Each column of a welding portal is open on its inner side, with power and signal leads inside. Two panels, left and right of the middle, close the lower part against spatter, dust and hands. They must come off for service. One part should serve both sides.

Datum: the column's middle line and the top of its foot plate.
- M4 threads at 16 and 254 from the middle line, at heights 34 and 1,127.
- Two more at 100 from the middle line, heights 40.5 and 235.5.
- The frame behind is welded: a post that reaches 30 to each side of the middle line, the column's lips from 240 outward, and short bars between them, which carry the threads at 100.
- The upper panels begin at height 1,158.
- On half of the panels a steel strip, 12 × 6, is tacked along the middle edge to cover the gap.

There is no load beyond a knock. 200 a year.

A flat sheet is enough here: the column's frame lies behind its long edges, and without bends it can simply be turned over for the other side. That gives left and right from one drawing.

I choose DC01 sheet of 2 mm. It stops spatter, takes the tacks of the steel strips and weighs 0.266 × 1.151 × 2 × 7.85 = 4.8 kg, so one person can lift it off. The laser cuts outline and holes in one go, and paint follows once the strips are on.

The panel is 266 wide and 1,151 high. It starts 2 from the middle line, so a pair leaves a gap of 4 for the strip to cover, and it ends 6 below the upper panels. Between post and lip, 210 wide, no steel lies behind its ends, so spatter and dust would get in through any slit there. Top and bottom don't change places when the panel is turned over, so each end has its own cure.

The bottom edge reaches down to 1 above the foot plate; as far from its holes as the top edge, it would leave 9 open. The panel is let down onto the foot plate before its screws are tightened. Its holes let it sink by 1.25, or by 0.25 where a thread sits 1 too high, so at most 1 - 0.25 = 0.75 stays open. No weld bead may stand in its way: I ask the column's designer to keep the welds flush with the outer faces of post and lips down to the foot plate, as under the rest of the panel.

Over the slit of 6 at the top, a strip of the same sheet, 230 × 25, is tacked to the front of every panel once its side is chosen. It lies midway between the panel's sides and stands 14 above the top edge, so it laps the upper panel by 14 - 6 = 8, or by 7 once the panel is let down by 1, and post and lip by 10 each. The lower panel still comes off by itself, and the upper one after it.

The corner holes are 14 from the sides, 25 from the top and 33 from the bottom. All six holes are 6.5, which gives the M4 screws 1.25 all round, with washers of 12 under the heads. A welded frame's errors are about 1; the usual holes of 4.5 would leave only 0.25, and some screws would miss their threads. Corners have a radius of 3 for the hands.

The model, in build123d:

```python
"""Lower panel. The origin lies on its back, midway between its sides and 580.5 above the foot plate; y is up, z looks out of the column, and the column's middle line lies at x = 135."""

import math
from typing import NamedTuple
from build123d import *

GASKET = 2
X, Y, Z = Vector(1, 0, 0), Vector(0, 1, 0), Vector(0, 0, 1)
PITCH = {3: 0.5, 4: 0.7, 5: 0.8, 6: 1, 8: 1.25, 10: 1.5, 12: 1.75, 16: 2}
TAP_DRILL = {3: 2.5, 4: 3.3, 5: 4.2, 6: 5, 8: 6.8, 10: 8.5, 12: 10.2, 16: 14}
CLEARANCE = {3: 3.4, 4: 4.5, 5: 5.5, 6: 6.6, 8: 9, 10: 11, 12: 13.5, 16: 18}
COUNTERBORE = {3: 6.5, 4: 8, 5: 10, 6: 11, 8: 15, 10: 18, 12: 20, 16: 30}
HARD_WASHERS = {10: (10.5, 20, 2), 12: (13, 24, 2.5)}  # ISO 7089, 300 HV


class Cut(NamedTuple):
    """Round features of one size. kind: drill, sink (flat bottom), tap, ream, bore, seat (H7) or face."""
    kind: str
    spots: list  # the middle of each mouth
    out: Vector  # the way that the mouths look
    d: float
    depth: float
    free: float = 0  # the diameter that is open before
    lead: float = 0  # lead-in chamfer
    pilot: float = 0  # a tapped hole is drilled so much deeper
    fine: float = 0  # the pitch of a fine thread

    @property
    def pitch(self):
        return self.fine or PITCH[self.d]

    @property
    def tap_drill(self):
        return self.d - self.fine if self.fine else TAP_DRILL[self.d]


class Pocket(NamedTuple):
    """A milled outline. kind: pocket, window, or face where the cutter runs off the edges."""
    kind: str
    plane: Plane
    outline: list
    depth: float

    @property
    def out(self):
        return self.plane.z_dir


class Screws(NamedTuple):
    """A set of socket cap screws: their heads bear on spots and look along out; they clamp grip."""
    size: int
    length: int
    spots: list
    out: Vector
    grip: float

    def under(self, depth):
        return [Vector(p) - self.out * depth for p in self.spots]

    def holes(self, sink=0):
        """The clamped piece's holes, with counterbores if sink is given."""
        sunk = [Cut("sink", self.under(-sink), self.out, COUNTERBORE[self.size], sink)] if sink else []
        return sunk + [Cut("drill", self.under(0), self.out, CLEARANCE[self.size], self.grip + 0.5)]

    def washer_seats(self, sink):
        """The clamped piece's holes, counterbored for a hardened washer under each head."""
        _, outside, thick = HARD_WASHERS[self.size]
        return [Cut("sink", self.under(-sink), self.out, outside + 1, sink + thick), Cut("drill", self.under(thick), self.out, CLEARANCE[self.size], self.grip - thick + 0.5)]

    def taps(self, through=0):
        """The other piece's tapped holes: blind, or through a wall of that thickness."""
        pitch = PITCH[self.size]
        depth = through or math.ceil(self.length - self.grip + 2 * pitch)
        return [Cut("tap", self.under(self.grip), self.out, self.size, depth, pilot=0 if through else math.ceil(2.5 * pitch))]

    def over_gasket(self):
        return self._replace(grip=self.grip + GASKET)

    def moved(self, place):
        return self._replace(spots=[point(place, p) for p in self.spots], out=way(place, self.out))


def point(place, p):
    return (place * Pos(Vector(p))).position


def way(place, v):
    return point(place, v) - place.position


def facing(at, out):
    """A place whose z looks along out."""
    return Plane(Vector(at), x_dir=Y if abs(out.X) > 0.9 else (X - out * out.X), z_dir=out).location


def tangents(circles, grow=0):
    """Round circles (x, y, r; anticlockwise, r < 0 where it is hollow): each arc's start, middle, end and radius."""
    normals = [math.atan2(y1 - y0, x1 - x0) - math.acos((r0 - r1) / math.hypot(x1 - x0, y1 - y0))
               for (x0, y0, r0), (x1, y1, r1) in zip(circles, circles[1:] + circles[:1])]
    arcs = []
    for (x, y, r), a, b in zip(circles, normals[-1:] + normals, normals):
        sweep = (b - a) % math.tau if r > 0 else -((a - b) % math.tau)
        arcs.append((*[(x + (r + grow) * math.cos(t), y + (r + grow) * math.sin(t)) for t in (a, a + sweep / 2, b)], r + grow))
    return arcs


def band(circles, grow=0):
    """The face inside a band that is laid round circles."""
    arcs = tangents(circles, grow)
    edges = [e for arc, after in zip(arcs, arcs[1:] + arcs[:1]) for e in (Edge.make_three_point_arc(*arc[:3]), Edge.make_line(arc[2], after[0]))]
    return Face(Wire(edges))


def oblong(x0, y0, x1, y1, r):
    return [(x1 - r, y0 + r, r), (x1 - r, y1 - r, r), (x0 + r, y1 - r, r), (x0 + r, y0 + r, r)]


def turned(profile, place=Location()):
    """A solid of revolution about z from (radius, z) or (radius, z, corner radius)."""
    face = Face(Wire.make_polygon([(p[0], 0, p[1]) for p in profile]))
    for r, z, corner in (p for p in profile if len(p) == 3):
        face = face.fillet_2d(corner, [face.vertices().sort_by_distance((r, 0, z))[0]])
    return Solid.revolve(face, 360, Axis.Z).moved(place)


def cutters(cuts):
    """The room that machined features take."""
    solids = []
    for c in cuts:
        if isinstance(c, Pocket):
            solids.append(Solid.extrude(c.plane * band(c.outline), c.plane.z_dir * -c.depth))
            continue
        r = c.d / 2
        mouth = [(r + c.lead + 0.2, 0.2), (r, -c.lead)] if c.lead else [(r, 0)]
        floor = [(c.tap_drill / 2, -c.depth), (c.tap_drill / 2, -c.depth - c.pilot)] if c.pilot else []
        tool = turned([(0, mouth[0][1]), *mouth, (r, -c.depth), *floor, (0, -c.depth - c.pilot)])
        solids += [tool.moved(facing(p, c.out)) for p in c.spots]
    return solids


class Plate(NamedTuple):
    """A laser-cut piece: its underside lies on plane; its windows are outlines cut through it, its cuts are round holes."""
    plane: Plane
    outline: list
    thickness: float
    cuts: list = []
    windows: list = []


CARRIAGE = (112, 70, 48)
TABLE = 25  # travel plates and slide plates
PAD = 5.5
PAD_STOCK = 0.5
TABLE_TOP = CARRIAGE[2] + PAD + TABLE
SEAT_PAD = 4.5  # the pads that both ends of a column are bolted to
COLUMN_W = 190
COLUMN_D = 600
COLUMN_H = 1680
BED_THICK = 20
BED_SEAT = 3
GROUT = 10
BED_TOP = GROUT + BED_THICK
SEAT_Z = BED_TOP - BED_SEAT
FOOT_Z = SEAT_Z + TABLE_TOP
FOOT_PLATE_THICK = 30 - PAD_STOCK
CAP_THICK = 20 - PAD_STOCK
COLUMN_Z = FOOT_Z + SEAT_PAD + FOOT_PLATE_THICK
BEAM_Z = FOOT_Z + COLUMN_H
CAP_Z = BEAM_Z - SEAT_PAD
PANEL_SHEET = 2
PANEL_SEAM = 1155
INNER_FACE = PANEL_SHEET - COLUMN_W / 2
SHELL_H = CAP_Z - CAP_THICK - COLUMN_Z
BATTEN_Z = (180, 375)
BATTEN_SCREW_Y = 100
BATTEN_SCREWS = Screws(4, 10, [(INNER_FACE - PANEL_SHEET, side * BATTEN_SCREW_Y, z) for side in (-1, 1) for z in BATTEN_Z], -X, PANEL_SHEET)
PANEL_W, PANEL_HEIGHTS = COLUMN_D / 2 - 34, (PANEL_SEAM - 12, SHELL_H - PANEL_SEAM - 10)
PANEL_PLACES = [[Plane((INNER_FACE, side * (PANEL_W / 2 + 2), COLUMN_Z + z), x_dir=-Y, z_dir=-X).location for side in (-1, 1)]
            for z in (PANEL_SEAM - 3 - PANEL_HEIGHTS[0] / 2, PANEL_SEAM + 3 + PANEL_HEIGHTS[1] / 2)]
PANEL_FIXINGS = [Screws(4, 10, [(x, y, PANEL_SHEET) for x in (14 - PANEL_W / 2, PANEL_W / 2 - 14) for y in (25 - h / 2, h / 2 - 25)], Z, PANEL_SHEET) for h in PANEL_HEIGHTS]
BATTEN_HOLES = BATTEN_SCREWS._replace(spots=BATTEN_SCREWS.spots[2:]).moved(PANEL_PLACES[0][1].inverse()).holes()
PANELS = [Plate(Plane.XY, oblong(-PANEL_W / 2, -h / 2, PANEL_W / 2, h / 2, 3), PANEL_SHEET, fixing.holes() + more) for h, fixing, more in zip(PANEL_HEIGHTS, PANEL_FIXINGS, (BATTEN_HOLES, []))]
PANEL_HOLE = 6.5  # gives the M4 screws 1.25 all round for the welded frame's errors; washers of 12 go under their heads
PANEL_DROP = 8  # the bottom edge lies so much farther from the origin than the top edge, to end 1 above the foot plate
# A strip of 230 x 25 x 2 is tacked on the front along the top edge once the side is chosen; it isn't drawn
plate = PANELS[0]._replace(outline=oblong(-PANEL_W / 2, -PANEL_HEIGHTS[0] / 2 - PANEL_DROP, PANEL_W / 2, PANEL_HEIGHTS[0] / 2, 3),
                           cuts=[cut._replace(d=PANEL_HOLE) for cut in PANELS[0].cuts])

with BuildPart() as piece:
    extrude(plate.plane * band(plate.outline), plate.thickness, dir=plate.plane.z_dir)
    for window in plate.windows:
        extrude(plate.plane * band(window), plate.thickness, dir=plate.plane.z_dir, mode=Mode.SUBTRACT)
    if plate.cuts:
        add(cutters(plate.cuts), mode=Mode.SUBTRACT)

result = piece.part
```
